A small flag on a circuit breaker shows whether its springs are charged, and this piece on the charging shaft tells it. The shaft is 12 mm, with a keyway 4 mm wide and 2 mm deep that points forward (180°) at rest; from its centre (y rearward, z up) the flag pivots at (-19, 73) and feels with a 3 mm radius tip on a 42 mm arm, whose centre must stay 42 mm from the shaft for most of the turn, and must have dropped 20°, to 34 mm from the shaft at 112°, when the shaft has turned 328° from rearward toward up. As the shaft turns on, the tip must be lifted out again; the forces are slight, there is 2.8 mm of room along the shaft between a ratchet and a bush, and 20,000 are needed a year.

With almost no load, a flat disc blanked from DC01 sheet and zinc plated will do. Its thickness of 2.5 mm leaves 0.3 mm of play in the 2.8 mm gap.

The rim's radius is 39 mm, which is the tip's 42 mm less its own 3 mm, so the flag stands still for most of the turn.

The notch's floor has the tip's radius and lies 8 mm below the rim. Turned back by 328°, the dropped position of 112° falls at 144° on the disc, 36° from the keyway. Both sides of the notch flare out, so the tip rides up the slope when the shaft moves on and doesn't jam against a step. The side that lifts the tip is the steeper one: it meets the rim 11° from the floor, because the tip stands only 13° from the floor when the shaft comes to rest after its full turn. With a gentler side that met the rim 23° from the floor, the tip would then be 39.4 mm from the shaft instead of 42 mm, and the flag of the discharged spring would still hang 4.7° toward "charged". The tip swings forward with the disc, so it rides out over the steep side too.

A tongue in the bore fits the keyway and fixes that angle without a separate key.

CAD program (build123d, mm):

```python
"""Flag cam. The spring flag's feeler drops into the notch when the spring is charged.
x is rearward, y up and z along the shaft; MAIN is the shaft's centre, which the finished piece has at its origin."""

from math import acos, atan2, cos, degrees, dist, radians, sin
from build123d import *

def polar(centre, radius, angle):
    return centre[0] + radius * cos(radians(angle)), centre[1] + radius * sin(radians(angle))


def bearing(a, b):
    return degrees(atan2(b[1] - a[1], b[0] - a[0]))


def swung(point, centre, angle):
    return polar(centre, dist(centre, point), bearing(centre, point) + angle)


def meet(a, radius_a, b, radius_b, side=1):
    """Where two links from a and b meet, left (1) or right (-1) of the line from a to b."""
    span = dist(a, b)
    return polar(a, radius_a, bearing(a, b) + side * degrees(acos((radius_a**2 + span**2 - radius_b**2) / (2 * radius_a * span))))


RUN = 0.06  # the tongue is so much narrower than the keyway
PLAY = 0.2  # the tongue ends half of this short of the keyway's floor
MAIN = (-51, 79)
FLAG_PIVOT = (-70, 152)
MAIN_D = 12
KEYWAY = (4, 2)
FLAG_CAM_T = 2.5
CHARGED = 328
FLAG_SWING = 20
FLAG_CAM_R, FEELER_R = 39, 3
FEELER = meet(MAIN, FLAG_CAM_R + FEELER_R, FLAG_PIVOT, 42)


def lobes(*circles):
    """A lever's outline: tangents from circle to circle (u, v, radius), anticlockwise. A negative radius is a hollow, 0 a corner."""
    normals = [bearing(a, b) - degrees(acos(max(-1, min(1, round((a[2] - b[2]) / dist(a[:2], b[:2]), 9))))) for a, b in zip(circles, circles[1:] + circles[:1])]
    with BuildSketch() as sketch:
        with BuildLine():
            for k, here in enumerate(circles):
                after, start, end = circles[(k + 1) % len(circles)], normals[k - 1], normals[k]
                sweep_angle = (end - start) % 360 if here[2] > 0 else -((start - end) % 360)
                if here[2]:
                    ThreePointArc(*(polar(here, here[2], start + sweep_angle * share) for share in (0, 0.5, 1)))
                if dist(leave := polar(here, here[2], end), arrive := polar(after, after[2], end)) > 1e-4:
                    Line(leave, arrive)
        make_face()
    return sketch.sketch


def discs(diameter, *centres):
    with BuildSketch() as sketch:
        with Locations(*centres):
            Circle(diameter / 2)
    return sketch.sketch


def keyed_bore():
    """The main shaft's hole, with a tongue for its keyway."""
    wide, deep = KEYWAY
    with BuildSketch() as sketch:
        with Locations(MAIN):
            Circle(MAIN_D / 2)
            with Locations((-MAIN_D / 2, 0)):
                RectangleRounded(2 * deep - PLAY, wide - RUN, 0.8, mode=Mode.SUBTRACT)
    return sketch.sketch


def blank(origin, outline, *holes):
    """The sketch of a flat piece, drawn in the side view and brought to its own pivot."""
    with BuildSketch() as sketch:
        with Locations((-origin[0], -origin[1])):
            add(outline)
            for hole in holes:
                add(hole, mode=Mode.SUBTRACT)
    return sketch.sketch


floor = swung(swung(FEELER, FLAG_PIVOT, FLAG_SWING), MAIN, -CHARGED)
way = bearing(MAIN, floor)
# the first side is steep, so that the tip is back on the rim when the shaft has made its full turn
notch = lobes((*floor, FEELER_R), (*polar(MAIN, 48, way - 16), 0), (*polar(MAIN, 70, way), 0), (*polar(MAIN, 48, way + 42), 0))
with BuildPart() as cam:
    extrude(blank(MAIN, discs(2 * FLAG_CAM_R, MAIN), keyed_bore(), notch), FLAG_CAM_T)

result = cam.part
```
